A robot's forearm rolls about z and carries the wrist drive, whose axis is parallel to y. Datum: the elbow axis on z. Wires run inside. Sizes are lower / upper.

- Output faces: z = 130 mm, facing up / y = 86 mm, facing +y, centred at z = 305 mm.
- Outputs 62 / 53 mm across, centred over 2 mm. M3 screws on 54 / 44 mm: sixteen even places from 11.25° without 78.75° and 258.75° / eight from 22.5°. Pin of 3 mm at radius 21 / 16 mm, at 0°. Angles run anticlockwise, seen facing the output, from +y / −z.
- Bearing rings round them, 80 / 70 mm, must turn freely. Seal lips, 86 / 76 mm across, run on the part 12 / 10 mm behind the faces.
- The elbow and wrist housings end in rings 92 / 81 mm across, 13 / 11 mm behind the faces, and must turn clear of the part. Zero marks on the part, at 180°, carry on those of the rings.
- Lid spigots 83.5 / 73.5 mm, seated 30 mm beyond the faces. M3 threads at radius 33 mm: ±90° lids, ±45° brackets.
- 70 Nm bending, any direction.
- 60 a year.

The two outputs stand at right angles, so the beam has to leave the lower hub sideways, turn upward and end beside the wrist. A casting makes that bend without a joint, and one sand core makes the passage for the wires. I use A356 with 7 mm walls in the beam and 5 mm round the lid spigots.

Because the forearm rolls, the 70 Nm can bend it the weak way. Near the upper hub the beam is about 78 × 39 mm. Taken as a plain box, that gives 70,000 / 15,500 = 4.5 MPa, and the rounded corners add a little. The casting carries that easily.

The hubs are 94 and 84 mm across. An 8 mm web in each takes the output screws, with a 20 mm hole for the wires. Seats, webs, lid rims and the end faces under the seal lips are milled, and those end faces stay bare; the rest stays as cast under paint. The beam's broad sides have 2° of draft.

The part in build123d (millimetres):

```python
"""Forearm link."""

import math
from functools import cache
from types import SimpleNamespace
from build123d import *

UPPER_LENGTH = 228
FORE_LENGTH = 305
SLIP = 0.04
LEAD_IN = 0.5
CLEAR = {2: 2.4, 3: 3.4, 4: 4.5, 5: 5.5, 8: 9}
INPUT_BEARING = (20, 32, 7)  # 6804
PRELOAD_ROOM = 1.3
WEB = 6
CAN_FLANGE = 6
CAN_WALL = 3
CAN_BACK = 9.5
FLANGE_T = 6
FLANGE_PILOT = 4
WAVE_SEAT = 6
WINDING = (4.5, 3.5)  # heads, front and rear
BRAKE_L = 11
BRAKE_SPIGOT = 1
NUT_T = 3
READER_POST = 3
BOARD_T = 1.6
MAGNET_RING_T = 2
RING_HUB_L = 5
PIN_D = 3
SKIRT_Z = 11
MARK_ANGLE, MARK_D, MARK_DEPTH, MARK_L = 180, 3, 0.6, 9


def drive_size(**given):
    """The sizes of one drive, and the levels that follow from them."""
    s = SimpleNamespace(**given)
    s.mount_pcd, s.can_d, s.spigot_d = s.bearing_d - 7, s.stator_d + 2 * CAN_WALL, s.bearing_d - 13
    s.flange_d, s.pin_r, s.shield_d, s.plug_d = s.race_d - 1, s.link_pcd / 2 - 6, s.stator_d + 2, math.ceil(s.cup_d + 1)
    s.flange_z = s.bearing_w + 1
    s.out_z, s.boss_z = s.flange_z + FLANGE_T, s.flange_z - FLANGE_PILOT
    s.gear_z = s.boss_z - s.cup_l
    s.web_z = s.gear_z - WEB
    s.head_z, s.step_z = s.web_z + 29.5, s.web_z - CAN_FLANGE
    s.wave_z, s.spring_z = s.gear_z + 0.8, s.gear_z - 5.2 - PRELOAD_ROOM
    s.front_nut_z, s.nose_z = s.wave_z + WAVE_SEAT, s.spring_z - INPUT_BEARING[2]
    s.steady_z = s.front_nut_z + NUT_T + 0.5
    s.stack_z = s.nose_z - 0.5
    s.floor_z = s.stack_z - s.stack - WINDING[1] - 0.5
    s.back_z = s.floor_z - CAN_BACK
    s.rear_z, s.rear_nut_z = s.back_z + BRAKE_SPIGOT, s.back_z - BRAKE_L - MAGNET_RING_T
    s.reader_z = s.back_z - BRAKE_L - READER_POST - BOARD_T
    s.ring_z = s.reader_z - 1
    s.tail_z = s.ring_z - MAGNET_RING_T - RING_HUB_L - LEAD_IN
    s.link_angles = [a for a in ((k + 0.5) * 360 / s.link_holes for k in range(s.link_holes)) if a not in s.flange_angles]
    return s


SHOULDER = drive_size(
    name="Shoulder", size=20, barrel_d=115, end_d=109, bend=80, roll=132, neck=0, cap_d=104, pillar=100, hub_d=110, wall=5,
    bearing_d=90, bearing_bore=54, bearing_w=17.5, race_d=72, link_pcd=62, link_holes=16, flange_angles=(78.75, 258.75),
    cup_d=50.8, cup_l=29, gear_d=70, gear_w=7.5, gear_pcd=62, gear_screws=16, gear_screw_l=12, boss_d=37, boss_pcd=28, boss_m=5, boss_screws=8,
    stator_d=70, stator_bore=42, stack=14, rated=49, peak=107, motor_nm=0.9, brake_nm=1)
ELBOW = drive_size(
    name="Elbow", size=17, barrel_d=98, end_d=92, bend=72, roll=107, neck=23, cap_d=83, pillar=90, hub_d=94, wall=4.5,
    bearing_d=80, bearing_bore=47, bearing_w=16, race_d=63, link_pcd=54, link_holes=16, flange_angles=(78.75, 258.75),
    cup_d=43.2, cup_l=26.5, gear_d=60, gear_w=6.5, gear_pcd=54, gear_screws=16, gear_screw_l=12, boss_d=33, boss_pcd=25, boss_m=4, boss_screws=10,
    stator_d=60, stator_bore=36, stack=11, rated=30, peak=70, motor_nm=0.55, brake_nm=0.6)
WRIST = drive_size(
    name="Wrist", size=14, barrel_d=87, end_d=81, bend=65, roll=112, neck=0, cap_d=82, pillar=80, hub_d=84, wall=4.5,
    bearing_d=70, bearing_bore=38, bearing_w=14, race_d=54, link_pcd=44, link_holes=8, flange_angles=(45, 135, 225, 315),
    cup_d=35.6, cup_l=23.5, gear_d=50, gear_w=6, gear_pcd=44, gear_screws=8, gear_screw_l=10, boss_d=27, boss_pcd=21, boss_m=3, boss_screws=8,
    stator_d=50, stator_bore=33, stack=8, rated=9.4, peak=36, motor_nm=0.27, brake_nm=0.2)
LINK_WEB, LINK_RIM, LINK_WALL, HUB_WALL, LINK_PILOT, LINK_BORE = 8, 30, 7, 5, 2, 20
BEAM_DRAFT = 2  # the broad sides fall away from the parting line
LINK_POST_R = 33
BRACKET_ANGLE = 45
FORE_ROWS = [
    (8, 158, 8, 121, 42, 0.5, 3.4, 3.6),
    (40, 158.5, 58, 122, 41.5, 0.5, 3.4, 3.6),
    (63, 165, 106, 133, 41, 0.5, 3.3, 3.6),
    (78, 186, 124, 174, 40, 0.5, 3.2, 3.6),
    (82, 217, 124, 216, 39.5, 0.5, 3.2, 3.8),
    (80, 268, 119, 268, 39, 0.5, 3.3, 4),
    (79, FORE_LENGTH, 115, FORE_LENGTH, 39, 0.5, 3.4, 4)]


def cos(angle):
    return math.cos(math.radians(angle))


def sin(angle):
    return math.sin(math.radians(angle))


def polar(r, angle):
    return r * cos(angle), r * sin(angle)


DOWN = (Align.CENTER, Align.CENTER, Align.MAX)


def ring_of(pcd, angles, z=0, flip=False):
    """Places on a bolt circle; angles may be a count."""
    angles = [k * 360 / angles for k in range(angles)] if isinstance(angles, int) else angles
    return [Pos(*polar(pcd / 2, a), z) * Rot(180 * flip, 0, 0) for a in angles]


def turned(profile):
    """Revolves a half section of (radius, z) about Z."""
    with BuildSketch(Plane.XZ) as half:
        with BuildLine():
            Polyline(*profile, close=True)
        make_face()
    revolve(half.sketch, Axis.Z)


def broken(profile):
    """A half section whose corners marked (radius, z, size) are chamfered."""
    out = []
    for before, here, after in zip(profile[-1:] + profile[:-1], profile, profile[1:] + profile[:1]):
        for other in (before, after) if len(here) > 2 else (None,):
            f = here[2] / math.dist(here[:2], other[:2]) if other else 0
            out.append(tuple(round(p + (q - p) * f, 4) for p, q in zip(here[:2], other or here)))
    return out


def drilled(d, depth):
    Cylinder(d / 2, depth, align=DOWN, mode=Mode.SUBTRACT)


def mark_place(d, angle=MARK_ANGLE):
    """The axis of the cutter that leaves a zero mark in a round face of diameter d."""
    return polar((d + MARK_D) / 2 - MARK_DEPTH, angle)


def zero_mark(plane, d, z, length=MARK_L, angle=MARK_ANGLE):
    with Locations(plane.location * Pos(*mark_place(d, angle), z + length)):
        drilled(MARK_D, length + 1)


def rib(y0, z0, y1, z1, half, widest, full_in, full_out, draft, draw=None):
    """Half a section, on the line from the inner point to the outer one. Fullness 2 is an ellipse, 4 nearly square."""
    inner, outer = Vector(0, y0, z0), Vector(0, y1, z1)
    mid, crown, points = inner + (outer - inner) * widest, (outer - inner).normalized() * half * math.tan(math.radians(draft)), []
    for angle in range(0, 181, 15):
        full, reach = (full_out, outer - mid) if angle < 90 else (full_in, mid - inner)
        r = (abs(cos(angle)) ** full + abs(sin(angle)) ** full) ** (-1 / full)
        points.append(mid + (reach - crown) * r * cos(angle) + crown * math.copysign(1 - r * sin(angle), cos(angle)) + Vector(half * r * sin(angle), 0, 0))
    way, fall = Vector(half * math.radians(15), 0, 0), crown * math.radians(15)
    return Edge.make_spline([draw(p) for p in points] if draw else points, [way - fall, -way - fall], parameters=list(range(13)), scale=False)


def even(rows, count=24):
    """Rows at even steps, on curves that pass through the given ones and never overshoot them."""
    steps = [(math.dist(a[:2], b[:2]) + math.dist(a[2:4], b[2:4])) / 2 for a, b in zip(rows, rows[1:])]
    rates = [[(v - u) / h for u, v in zip(a, b)] for a, b, h in zip(rows, rows[1:], steps)]
    slopes = [rates[0], *([2 * p * q / (p + q) if p * q > 0 else 0 for p, q in zip(a, b)] for a, b in zip(rates, rates[1:])), rates[-1]]
    out = []
    for i in range(count):
        s, k = i * sum(steps) / (count - 1), 0
        while k < len(steps) - 1 and s > steps[k]:
            s, k = s - steps[k], k + 1
        t, h = s / steps[k], steps[k]
        out.append([(1 + 2 * t) * (1 - t) ** 2 * a + t * (1 - t) ** 2 * h * p + t * t * (3 - 2 * t) * b + t * t * (t - 1) * h * q
                    for a, b, p, q in zip(rows[k], rows[k + 1], slopes[k], slopes[k + 1])])
    return out


def inset(rows, wall):
    """The rows of the room that lies one wall inside."""
    out = []
    for k, row in enumerate(rows):
        a, b, moved = rows[max(k - 1, 0)], rows[min(k + 1, len(rows) - 1)], []
        for here, there in ((0, 2), (2, 0)):
            normal = Vector(a[here + 1] - b[here + 1], b[here] - a[here]).normalized()
            side = math.copysign(wall, normal.dot(Vector(row[there] - row[here], row[there + 1] - row[here + 1])))
            moved += [row[here] + side * normal.X, row[here + 1] + side * normal.Y]
        out.append((*moved, row[4] - wall, *row[5:]))
    return out


def skin(rows, wall=0, draft=0, draw=None):
    """A smooth solid through the rows, symmetric about x = 0; with a wall, the room inside it. draw moves the points of its ribs."""
    ribs = [rib(*row, draft, draw) for row in even(inset(rows, wall) if wall else rows, 40 if draw else 24)]
    side = Shell.make_loft([Wire([edge]) for edge in ribs]).face()
    ends = [Face(Wire([edge, edge.mirror(Plane.YZ)])) for edge in (ribs[0], ribs[-1])]
    return Solid(Shell([side, side.mirror(Plane.YZ), *ends])).fix()


@cache
def revolved(*profile):
    with BuildPart() as tool:
        turned(profile)
    return tool.part


def plain(d, z0, z1):
    return revolved((0, z0), (d / 2, z0), (d / 2, z1), (0, z1))


def link_ends():
    """For each link its two ends: the drive's size, and a plane at the end of the barrel whose x points along the beam."""
    return {"upper": ((SHOULDER, Plane((0, SHOULDER.bend, 0), x_dir=(0, 0, 1), z_dir=(0, 1, 0))),
                      (ELBOW, Plane((0, ELBOW.bend, UPPER_LENGTH), x_dir=(0, 0, -1), z_dir=(0, 1, 0)))),
            "fore": ((ELBOW, Plane((0, 0, ELBOW.roll), x_dir=(0, 1, 0), z_dir=(0, 0, 1))),
                     (WRIST, Plane((0, WRIST.bend, FORE_LENGTH), x_dir=(0, 0, -1), z_dir=(0, 1, 0))))}


def hub_room_d(s):
    return s.hub_d - 2 * HUB_WALL


def seat_steps(s):
    """The recess that goes over a drive's bearing and is piloted by its output flange, from the skirt inward."""
    clear, pilot, z = s.bearing_d / 2 + 1, s.flange_d / 2, s.out_z - LINK_PILOT
    return [(clear, SKIRT_Z, LEAD_IN), (clear, z), (pilot, z, LEAD_IN), (pilot, s.out_z), (LINK_BORE / 2, s.out_z, LEAD_IN)]


def hub_profile(s):
    room, web, rim = hub_room_d(s) / 2, s.out_z + LINK_WEB, s.out_z + LINK_RIM
    return broken([*seat_steps(s), (LINK_BORE / 2, web, LEAD_IN), (room, web), (room, rim, LEAD_IN), (s.hub_d / 2, rim), (s.hub_d / 2, SKIRT_Z)])


def hub_posts(s):
    """Threads in a hub's web: two for the lid, two for the connector bracket."""
    return ring_of(2 * LINK_POST_R, (90, -90, BRACKET_ANGLE, -BRACKET_ANGLE), s.out_z + LINK_WEB)


def output_holes(s, plane):
    with Locations(*[plane.location * p for p in ring_of(s.link_pcd, s.link_angles, s.out_z + LINK_WEB)]):
        drilled(CLEAR[3], LINK_WEB)
    with Locations(plane.location * Pos(s.pin_r, 0, s.out_z + LINK_WEB)):
        drilled(PIN_D + SLIP, LINK_WEB)


def beam_room(rows, ends):
    """The cored passage in a beam, which leaves the webs of both hubs standing."""
    with BuildPart() as room:
        add(skin(rows, LINK_WALL, BEAM_DRAFT))
        for s, plane in ends:
            add(plane * plain(s.hub_d, 0, s.out_z + LINK_WEB + 2), mode=Mode.SUBTRACT)
    return room.part


rows = FORE_ROWS
ends = link_ends()["fore"]

with BuildPart() as link:
    add(skin(rows, draft=BEAM_DRAFT))
    for s, plane in ends:
        add(plane * plain(s.hub_d - 4, 0, s.out_z + LINK_RIM + 1), mode=Mode.SUBTRACT)
        add(plane * plain(s.hub_d + 2, s.out_z + LINK_RIM, s.out_z + LINK_RIM + 20), mode=Mode.SUBTRACT)
        add(plane * revolved(*hub_profile(s)))
    add(beam_room(rows, ends), mode=Mode.SUBTRACT)
    for s, plane in ends:
        output_holes(s, plane)
        zero_mark(plane, s.hub_d, SKIRT_Z)
        with Locations(*[plane.location * p for p in hub_posts(s)]):
            drilled(3, LINK_WEB + LINK_PILOT)

result = link.part
```
